A household robot backs into a dock and charges through two contacts on its rear. This part is one of them; 20 are needed a year.

1. It meets a sprung dock contact that presses square on its face, at 29 V and 5 A.
2. The robot may arrive up to 20 mm to either side of centre.
3. It lies on a flat plastic wall, 3 mm thick, with two 3.4 mm holes at 30 mm to each side of centre. Fastening and lead connection are reached from behind.
4. A second contact of opposite polarity lies parallel, 16 mm away between centres. At least 5 mm must stay free between them.
5. Nothing may stand out from the contact face, which people and cleaning cloths touch.
6. It must not tarnish in a kitchen.

Brass conducts well and can be laser-cut from 2 mm sheet. A 5 µm nickel coat keeps the face from tarnishing, and tumbling takes off the sharp edges first.

The strip is 80 mm long. A contact that lands 20 mm off centre has its middle still 8.5 mm short of the nearer hole's edge, so it meets plain metal. At 10 mm wide it leaves 6 mm to its neighbour. The ends are full rounds, without corners to catch a cloth.

Two 3 mm holes, 60 mm apart, take studs pressed in flush with the face. They pass through the wall, hold the strip from behind, and one of them also takes the lead. Beside a hole 7 × 2 = 14 mm² of metal remain, which carry 5 A at 0.36 A/mm².

CAD program (build123d, mm):

```python
"""Charge strip."""

from build123d import *

STRIP = (80, 10, 2)
STRIP_STUDS = 60


def pair(x, y):
    return [(-x, y), (x, y)]


CUT = Mode.SUBTRACT


def holes(places, d, low, high, plane=Plane.XY):
    """Round holes square to the plane, from low to high along its normal."""
    with BuildSketch(plane.offset(low)) as pattern:
        with Locations(*places):
            Circle(d / 2)
    extrude(pattern.sketch, amount=high - low, dir=plane.z_dir, mode=CUT)


def slab(w, h, r, low, high, places=((0, 0),), plane=Plane.XY, mode=Mode.ADD):
    """Rounded rectangles, extruded from low to high along the plane's normal."""
    with BuildSketch(plane.offset(low)) as section:
        with Locations(*places):
            RectangleRounded(w, h, r) if 2 * r < min(w, h) else SlotOverall(max(w, h), min(w, h), rotation=90 * (h > w))
    extrude(section.sketch, amount=high - low, dir=plane.z_dir, mode=mode)


with BuildPart() as strip:
    slab(STRIP[0], STRIP[1], STRIP[1] / 2, 0, STRIP[2])
    holes(pair(STRIP_STUDS / 2, 0), 3, 0, STRIP[2])

result = strip.part
```
